Inside a DN50 butterfly valve for water, air and oil at 10 bar and 5 to 75 °C, this part seals the disc, the stem and both pipe flanges, and must be renewable by hand; we need 5,000 a year. Measured from the centre of the valve, the iron body offers a 64 mm land 31 mm wide with 1 mm chamfers, recesses of 84 mm diameter from there to its faces at ±21.5 mm, and 19 mm bores up and down whose bronze bushes begin at ±33 mm. The disc is 53.2 mm across with a rounded rim, its 20.5 mm hubs end at ±23.5 mm, and it turns on a stem of 13.9 mm above and 9.4 mm below; the pipe's bore is 52 mm.

It has to fold into a one-piece body and still seal, so it is a single ring of NBR, compression moulded, with side cores for the stem holes.

The bore is 52 mm, so the disc's rim presses 0.6 mm into a 6 mm wall. At the stem two flats lie 22.5 mm from the centre, and the hubs press 1 mm into them. The flats ramp outwards at their ends to lead the hubs in.

The stem holes are 13.2 and 8.7 mm, 0.7 mm under the stem, and grip it. Round them 18.8 mm bosses enter the iron's 19 mm bores. They line the holes up and rest the hub seals on the bushes.

At each face a band from 64 to 82 mm stands 1 to 1.8 mm proud, and the flanges press it flush. The lip's back slopes away from the iron, because squeezed rubber needs somewhere to go other than the bore.

CAD program (FreeCAD, mm):

```python
"""Liner."""

import FreeCAD as App
import Part
from FreeCAD import Vector

SEAT_D = 64
SEAT_W = 31
SEAT_EDGE = 1
BUSH_SEAT = 19
BORE, MOUTH_D, MOUTH_L, LINER_D, LINER_W = 52, 55, 3, 82, 47
STEP_D, STEP_W, BAND_D, BAND_W = 62, 42, 64, 45  # the pipe flanges clear the face's inner step, and press its outer band flush with the body
HEEL_D, LIP_T = 68, 5  # outside its heel the lip's back slopes away, as room for the squeezed rubber
HUB_SEAT, SEAT_BAND, RAMP = 22.5, 24, (7, 5)  # the flats under the disc's hubs, and their length
STEM_GRIP, BOSS_PLAY = 0.8, 0.2  # the liner's holes are under the stem's size, and its bosses under the bush seats'
STEM_D = 14
JOURNAL_D = 9.5
BUSH_START = 33


def land_edge():
    """(x, radius) along the land and round its chamfer, for body and liner alike."""
    return [(0, SEAT_D / 2), (SEAT_W / 2 - SEAT_EDGE, SEAT_D / 2), (SEAT_W / 2, SEAT_D / 2 + SEAT_EDGE)]


def turned(half):
    """Solid turned about X from the (x, radius) points of its +X half, the other half mirrored."""
    points = [Vector(x, r, 0) for x, r in half] + [Vector(-x, r, 0) for x, r in reversed(half)]
    face = Part.Face(Part.makePolygon(points + points[:1]))
    return face.revolve(Vector(0, 0, 0), Vector(1, 0, 0), 360)


def waterway():
    """The liner's bore: round, with two flats for the disc's hubs that ramp out toward the bevelled, stepped mouths."""
    way = turned([(BAND_W / 2, 0), (BAND_W / 2, BAND_D / 2), (STEP_W / 2, STEP_D / 2), (STEP_W / 2, MOUTH_D / 2),
                  (STEP_W / 2 - MOUTH_L, BORE / 2)])
    x, z = SEAT_BAND / 2 + RAMP[0], HUB_SEAT + RAMP[1]
    for side in (1, -1):
        points = [Vector(px, -BORE, side * pz) for px, pz in
                  [(-SEAT_BAND / 2, HUB_SEAT), (SEAT_BAND / 2, HUB_SEAT), (x, z), (-x, z)]]
        flat = Part.Face(Part.makePolygon(points + points[:1]))
        way = way.cut(flat.extrude(Vector(0, 2 * BORE, 0)))
    return way


liner = turned([(BAND_W / 2, 0), (BAND_W / 2, BAND_D / 2), (LINER_W / 2, LINER_D / 2), (LINER_W / 2 - LIP_T, LINER_D / 2),
                (SEAT_W / 2, HEEL_D / 2), *land_edge()[:0:-1]])
rims = [e for e in liner.Edges if isinstance(e.Curve, Part.Circle) and abs(e.Curve.Radius - LINER_D / 2) < 1e-4]
liner = liner.makeFillet(1.4, rims)
# bosses line the holes up, and back the hub seals on the bushes
bosses = Part.makeCylinder((BUSH_SEAT - BOSS_PLAY) / 2, 2 * BUSH_START, Vector(0, 0, -BUSH_START))
liner = liner.fuse(bosses).removeSplitter()
liner = liner.cut(waterway())
liner = liner.cut(Part.makeCylinder((STEM_D - STEM_GRIP) / 2, LINER_D))
liner = liner.cut(Part.makeCylinder((JOURNAL_D - STEM_GRIP) / 2, LINER_D, Vector(0, 0, -LINER_D)))

result = liner
Part.show(result)
```
